Design the bottom of one hull of a welded aluminium catamaran for fresh water. Lengths run forward from the stern edge, heights from the base line.

- Side plates stand 552 apart, clear.
- The stern plate is at 570, where the underside is at height 335. The rising bow plate takes over at 3,749, underside at 170.
- Watertight bulkheads stand inside at 1,010 and 1,780.
- A propulsion pod's pad, 190 wide and 200 long, is welded underneath about 854, at height 335. The propeller's guard runs aft to 603 and up to 313.
- The pod's leads rise on the centre line at 854 into an M25 boss welded inside, tapped in place.
- A standpipe with a 32 bore stands inside at 2,530 and must be open to the lake.

The pod pushes 540 N, 175 below the bottom; girders inside share it. We build 40 hulls a year.

The two end heights differ by 165 mm, and the pod needs a level seat. That makes three flats: level at 335 from the stern to 1,030, a ramp, then level at 170 from 1,380 forward.

Folding them from one 4 mm sheet of 5052-H32 leaves no cross seam between them. 5052 takes the 5 mm inside radius cold and welds well. Laser cutting and two folds of about 25° need no tooling of their own at this volume.

The ramp lies wholly between the bulkheads at 1,010 and 1,780, so both stand on level plate and keep square feet. At 25° it is steep for clean flow, which costs some drag.

The pod's thrust makes 540 x 0.175 = 95 N m at the bottom. The girders take it, so the plate stays at 4 mm there.

Both holes are 32 mm. One matches the standpipe's bore; the other leaves the M25 tap room to run through its boss.

The part in build123d (millimetres):

```python
"""Hull bottom."""

from build123d import *

SKIN = 3
PLATE = 4
MESH = 1.5
BEND_R = {MESH: 2, SKIN: 4, PLATE: 5}
HULL_IN = 500
HULL_OUT = 1060
HULL_W = HULL_OUT - HULL_IN - 2 * PLATE
STERN_Y = 570
KEEL_Z = 170
FLAT_Z = 335
RUN_Y = (1030, 1380)
BULKHEAD_Y = (2280, 3745)
FOREFOOT_Y = BULKHEAD_Y[1] + PLATE
STANDPIPE_Y = 2530
BOSS_HOLE = 32
POD_Y = 750
STRUT_AT = 104
STRUT_Y = POD_Y + STRUT_AT


def spots(place, points, z=0, down=False):
    """Places at points of a pattern, at height z in the frame of place; down turns them over."""
    return [place * Pos(x, y, z) * Rot(180 * down, 0, 0) for x, y in points]


BASE = (Align.CENTER, Align.CENTER, Align.MIN)


def bores(d, points, z0, z1, place=Location(), mode=Mode.SUBTRACT):
    """Round holes (or bosses) in the part being built, from z0 to z1 in the frame of place."""
    with Locations(*spots(place, points, min(z0, z1))):
        Cylinder(d / 2, abs(z1 - z0), align=BASE, mode=mode)


def folded(path, thickness):
    """The section of a folded sheet whose middle runs along path."""
    points = [Vector(*p) for p in path]
    ways = [(b - a).normalized() for a, b in zip(points, points[1:])]
    normals = [Vector(-w.Y, w.X) for w in ways]
    mitres = [normals[0], *((a + b) / (1 + a.dot(b)) for a, b in zip(normals, normals[1:])), normals[-1]]
    left_turns = [a.cross(b).Z > 0 for a, b in zip(ways, ways[1:])]
    with BuildSketch() as section:
        with BuildLine():
            faces = [[p + m * (side * thickness / 2) for p, m in zip(points, mitres)] for side in (1, -1)]
            for face, inside_if_left in zip(faces, (True, False)):
                FilletPolyline(*face, radius=[BEND_R[thickness] + thickness * (left != inside_if_left) for left in left_turns])
            Line(faces[0][0], faces[1][0])
            Line(faces[0][-1], faces[1][-1])
        make_face()
    return section.sketch


BOTTOM_LINE = [(STERN_Y, FLAT_Z), (RUN_Y[0], FLAT_Z), (RUN_Y[1], KEEL_Z), (FOREFOOT_Y, KEEL_Z)]

with BuildPart() as part:
    extrude(Plane.YZ * folded([(y, z + PLATE / 2) for y, z in BOTTOM_LINE], PLATE), HULL_W / 2, both=True)
    bores(BOSS_HOLE, [(0, STRUT_Y), (0, STANDPIPE_Y)], KEEL_Z, FLAT_Z + PLATE)  # under the pod's gland and the standpipe

result = part.part
```
